- **Job:** the fixed centre of a helium inlet valve. A sleeve closes against its head, and when a hose is connected its flat end pushes the hose's own valve open.
- **Datum:** outer face of the retainer, a brass plate 4 mm thick with a 4 mm hole, which holds the stem.
- **Sleeve:** 10 mm bore. Its seat is a cone at 30° to the axis, 10.5 mm wide at 33.7 mm. A rubber ring continues the seat outwards, to 11.4 mm wide at 35.2 mm.
- **Stem's end:** must stand at 35.9 mm, and pass through a 12.6 mm throat.
- **Loads:** pulled outwards with 615 N at 25 bar with the hose off; pushed inwards with up to 360 N as a hose valve opens.
- **Flow:** 1.55 litres a second between stem and sleeve.
- **Fitting:** from outside, after the sleeve and its spring.

Since the head is wider than the sleeve's bore, the stem goes in last and must be fastened at its far end. A nut there could work loose and drift into the gas. Instead the 3.9 mm tail has a hollow end, which is flared to 5.4 mm behind the retainer.

At that end a 2.5 mm hole leaves 7 mm² of metal, so 615 N gives 87 MPa. Stainless 304 bears this, is ductile enough to flare, and needs only passivating. The stem is turned from bar.

The shank is 5.5 mm. It leaves 55 mm² for gas in the sleeve's bore, and its shoulder takes the inward push at about 32 MPa on the brass. The head widens at 30° to 12 mm, so it meets the metal seat squarely and squeezes the rubber by about 0.3 mm. It clears the throat by 0.3 mm a side, and a small chamfer helps it in.

The part in CadQuery (millimetres):

```python
"""Valve stem. Z points outwards, and the brief's datum, the retainer's outer face, is at z = -10."""

from math import radians, tan
import cadquery as cq

BREAK = 0.3
STUD_L = 14
RETAINER_T = 4
GUIDE_D = 4
PLAY = 0.1
GASKET_DEPTH = 1.9
SEAT_ANGLE, SEAL_T, SQUEEZE = 30, 1.5, 0.3  # each valve squeezes its bonded seal, then stops on a metal cone
STROKE = 6
SHANK_D = 5.5
FEMALE_TIP = 17
SLEEVE_SEAT_D = 10.5
VALVE_FACE_D, STEM_PROUD = 12, 1  # the stem's face, which meets the poppet
FLARE_D, FLARE_H, FLARE_BORE = 5.4, 0.8, 2.5
SEAT_SLOPE = 1 / tan(radians(SEAT_ANGLE))
RETAINER_Z = RETAINER_T - STUD_L
SLEEVE_TIP = FEMALE_TIP + GASKET_DEPTH + STROKE
STEM_TIP = SLEEVE_TIP + STEM_PROUD
SLEEVE_SEAL_Z = SLEEVE_TIP + SQUEEZE - SEAL_T
STEM_RIM_Z = SLEEVE_SEAL_Z + SEAT_SLOPE * (VALVE_FACE_D - SLEEVE_SEAT_D) / 2


def cone(d, z, to_d, way=-1):
    """The ends of a cone, as (diameter, z); it runs 'way' along z for each millimetre of radius."""
    return [(d, z), (to_d, z + way * abs(to_d - d) / 2)]


STEM = [(GUIDE_D - PLAY, RETAINER_Z), (SHANK_D, RETAINER_Z), *cone(VALVE_FACE_D, STEM_RIM_Z, SHANK_D, -SEAT_SLOPE)[::-1],
        *cone(VALVE_FACE_D - 2 * BREAK, STEM_TIP, VALVE_FACE_D)[::-1]]
FLARE = [(FLARE_D, -STUD_L - FLARE_H), (FLARE_D, -STUD_L), (GUIDE_D - PLAY, -STUD_L)]


def half_section(contour):
    """The closed profile between a turned contour and its axis."""
    points = [(0, contour[0][1]), *contour, (0, contour[-1][1])]
    return cq.Workplane("XZ").polyline([(d / 2, z) for d, z in points]).close()


# its hollow tail is flared over the retainer
result = (
    half_section([*FLARE, *STEM])
    .revolve(360, (0, 0, 0), (0, 1, 0))
    .faces("<Z")
    .workplane(origin=(0, 0, 0))
    .hole(FLARE_BORE, FLARE_H)
)
```
